- One of two side rails under a seat that folds down behind the user as he is lifted.
- Datum: the axis of the rod it hangs from, with the seat level.
- Rod: 16 mm, in a flanged bush 18 mm outside and 12 mm long.
- Folding link: on a pin with a 12 mm spigot, 290 mm ahead and 117 mm below.
- Two cross bars carry the seat board, 110 and 420 mm ahead, 114 mm below, each held by an M8 screw.
- Worst load: 500 N down at the front cross bar. The link then pulls up and back with 1.28 kN, 54 degrees above level.
- Swings about 93 degrees.
- 600 a year.

The rod sits 114 mm above the cross bars, so the rail is a cranked plate, laser-cut from 12 mm 6061-T6 with no forming. It is 26 mm wide with a 40 mm centre-line radius at the bend.

With 500 N at the front, the rod pushes the rail forward with 762 N and down with 531 N. The moment at the bend is 762 x 114 - 531 x 65 = 52 N m. Over a section modulus of 1,352 mm³ that is 39 MPa.

The edge bulges below the link pin, which leaves 9 mm of metal under the 12 mm seat. The rod's eye is 34 mm across round its 18 mm bore. Three 9 mm slots between the holes save weight. The worst of them, just behind the link pin, leaves a strip 8.5 mm deep above and below. At mid-slot the moment and the thrust put 25 MPa in the lower strip. The 531 N of shear bends each strip as well: 531 / 2 x 26 = 6,900 N mm at its ends, over 144.5 mm³, is 48 MPa. The sum is about 73 MPa, under a third of the 240 MPa at which 6061-T6 yields.

The part in build123d (millimetres):

```python
"""Seat rail."""

import math
from dataclasses import dataclass
from build123d import *

def cos(angle):
    return math.cos(math.radians(angle))


def sin(angle):
    return math.sin(math.radians(angle))


def heading(a, b):
    return math.degrees(math.atan2(b[1] - a[1], b[0] - a[0]))


@dataclass(frozen=True)
class Frame:
    """Axes in the side view, where a place is (ahead of the rod's axis, above it)."""

    origin: tuple
    angle: float = 0

    def __call__(self, a, b=0):
        return (self.origin[0] + a * cos(self.angle) - b * sin(self.angle), self.origin[1] + a * sin(self.angle) + b * cos(self.angle))

    def local(self, u, z):
        return Frame((0, 0), -self.angle)(u - self.origin[0], z - self.origin[1])

    def at(self, x):
        return Plane((x, -self.origin[0], self.origin[1]), (0, -cos(self.angle), sin(self.angle)), (-1, 0, 0)).location


PITCH = {3: 0.5, 4: 0.7, 5: 0.8, 6: 1, 8: 1.25, 10: 1.5, 12: 1.75}  # ISO 261 coarse
CLEAR = {3: 3.4, 4: 4.5, 5: 5.5, 6: 6.6, 8: 9, 10: 11}  # ISO 273 medium
PLATE_T = 12
PIVOT_SPIGOT = 12
SEAT_BEND = (65, -114)
SEAT_PIN = (290, -117)
SEAT_END = (457, -114)
RAIL_W = 26
SEAT_BARS = (110, 420)


def belt(circles, grow=0):
    """The face inside a band laid anticlockwise round circles (x, y, r); a negative r is a hollow."""
    rings = [(Vector(x, y), r + grow) for x, y, r in circles]
    runs = []
    for (a, ra), (b, rb) in zip(rings, rings[1:] + rings[:1]):
        out = heading(tuple(a), tuple(b)) - math.degrees(math.acos((ra - rb) / (b - a).length))
        runs.append((a + Vector(cos(out), sin(out)) * ra, b + Vector(cos(out), sin(out)) * rb, out))
    edges = []
    for (centre, r), before, after in zip(rings, runs[-1:] + runs, runs):
        mid = before[2] + ((after[2] - before[2]) % 360 - 360 * (r < 0)) / 2
        edges += [Edge.make_three_point_arc(before[1], centre + Vector(cos(mid), sin(mid)) * r, after[0]), Edge.make_line(*after[:2])]
    return Face(Wire(edges))


def slot(a, b, width):
    return belt([(*a, width / 2), (*b, width / 2)])


def bent_bar(start, knee, end, width, radius):
    """A round-ended bar with one bend of that centre-line radius."""
    turn = (heading(knee, end) - heading(start, knee) + 180) % 360 - 180
    centre = Frame(knee, heading(start, knee) + turn / 2)(0, math.copysign(radius / cos(turn / 2), turn))
    bends = [(*centre, radius + width / 2), (*centre, width / 2 - radius)][:: 1 if turn > 0 else -1]
    return belt([(*start, width / 2), bends[0], (*end, width / 2), bends[1]])


@dataclass(frozen=True)
class Bore:
    """A drilled hole: its mouth, its way in, its finished diameter and the depth of that diameter."""

    at: tuple
    along: tuple
    d: float
    depth: float
    tapped: bool = False
    reamed: bool = False
    blind: bool = False
    sink: float = 0

    @property
    def drill(self):
        return round(self.d - PITCH[self.d], 1) if self.tapped else self.d - 0.2 * self.reamed

    @property
    def drill_depth(self):
        return self.depth + (3 * PITCH[self.d] if self.tapped and self.blind else 0)


def through(points, d, thickness, face=1, **kind):
    """Holes through a plate that lies about z = 0, drilled from its upper (1) or lower (-1) face."""
    lead_in = {"sink": d + 1} if kind.get("reamed") else {}
    return [Bore((*p, face * thickness / 2), (0, 0, -face), d, thickness, **(lead_in | kind)) for p in points]


def pivot_seats(points, thickness, face=1):
    """A small lead-in leaves the pin's shoulder its seat."""
    return through(points, PIVOT_SPIGOT, thickness, face, reamed=True, sink=PIVOT_SPIGOT + 0.6)


def drill(bores):
    """Cuts holes in the part that is being built."""
    tools = []
    for b in bores:
        r, core = b.d / 2, b.drill / 2
        mouth = [(b.sink / 2, 0), (r, b.sink / 2 - r)] if b.sink else [(r, 0)]
        pilot = [(core, b.depth), (core, b.drill_depth)] if b.tapped else []
        floor = [*pilot, (0, b.drill_depth + 0.6 * core)] if b.blind else [(0, b.depth)]
        section = Face(Wire.make_polygon([(x, 0, z) for x, z in [(0, 0), *mouth, (r, b.depth), *floor]]))
        tools.append(Plane(b.at, z_dir=b.along) * Solid.revolve(section, 360, Axis.Z))
    add(tools, mode=Mode.SUBTRACT)


def plate(outline, thickness):
    extrude(Pos(0, 0, -thickness / 2) * outline, thickness, dir=(0, 0, 1))


def seat_rail_outline():
    with BuildSketch() as outline:
        add(bent_bar((0, 0), SEAT_BEND, SEAT_END, RAIL_W, 40))
        Circle(17)
        add(belt([(SEAT_PIN[0] - 40, SEAT_END[1], 10), (*SEAT_PIN, 15), (SEAT_PIN[0] + 40, SEAT_END[1], 10), (SEAT_PIN[0], SEAT_END[1], 12)]))
        add([slot((a, SEAT_END[1]), (b, SEAT_END[1]), 9) for a, b in ((135, 190), (210, 262), (330, 395))], mode=Mode.SUBTRACT)
    return outline.sketch


def seat_rail_holes():
    return [*through([(0, 0)], 18, PLATE_T, reamed=True), *pivot_seats([SEAT_PIN], PLATE_T),
            *through([(a, SEAT_END[1]) for a in SEAT_BARS], CLEAR[8], PLATE_T)]


with BuildPart() as rail:
    plate(seat_rail_outline(), PLATE_T)
    drill(seat_rail_holes())

result = rail.part
```
